- Job: the hub and rim of a free-running rear wheel on a 400 kg floor-cleaning machine.
- Tread: a polyurethane ring, bore 200 mm, 58 mm wide, bonded on. Outside diameter 230 mm.
- Bearings: two sealed 6205 (25 × 52 × 15) on a fixed axle. Measured outward from the wheel's inner face they lie at 2 to 17 mm and 29 to 44 mm. The outer rings turn with the wheel.
- Cap: a rubber plug for a 52 mm bore closes the outer end. It reaches 5 mm in, and its flange seats 50 mm from the inner face.
- Load: 2,300 N upright, at about 91 rpm, with kerb knocks from the side.
- Wet floors with detergent.
- Quantity: 600 a year.

Everything here is round about one axis, so the part is turned from 6061-T6, which does not rust on wet floors. A solid disc weighs about 4.3 kg; in steel it would be over 12. Pockets would save more, but they would add milling to a part that needs none.

The 200 mm rim is 58 mm wide, the full width of the tread's bond. The outer face steps back to 50 mm at the hub, where the cap's flange seats.

The outer rings turn under a steady load and would creep in a loose seat, so the seats are 51.98 mm, a light press. Between them a 46 mm bore leaves a rib from 17 to 29 mm, and each bearing is pressed against it from its own side. The tread's middle, at 29 mm, falls between the bearing centres at 9.5 and 36.5. The outer bearing takes 72 % of the load, about 1,660 N.

The model, in CadQuery:

```python
"""Wheel centre."""

import cadquery as cq

WHEEL_W = 58
RIM_D = 200
BEARING_6205, BEARING_Z = (25, 52, 15), (2, 29)  # 6205-2RS, sealed and greased for life; from the wheel's inner face

SEAT_R, SEAT_Z = BEARING_6205[1] / 2 - 0.01, (BEARING_Z[0] + BEARING_6205[2], BEARING_Z[1])  # N7 seats for the turning outer rings
WHEEL_CENTRE = [(SEAT_R + 1, 0), (RIM_D / 2 - 1, 0), (RIM_D / 2, 1), (RIM_D / 2, WHEEL_W - 1), (RIM_D / 2 - 1, WHEEL_W), (88, WHEEL_W), (80, WHEEL_W - 5), (40, WHEEL_W - 8), (SEAT_R + 1, WHEEL_W - 8),
                (SEAT_R, WHEEL_W - 9), (SEAT_R, SEAT_Z[1]), (23, SEAT_Z[1]), (23, SEAT_Z[0]), (SEAT_R, SEAT_Z[0]), (SEAT_R, 1)]

# half section (r, z), revolved about z
result = cq.Workplane("XZ").polyline(WHEEL_CENTRE).close().revolve(360, (0, 0), (0, 1))
```
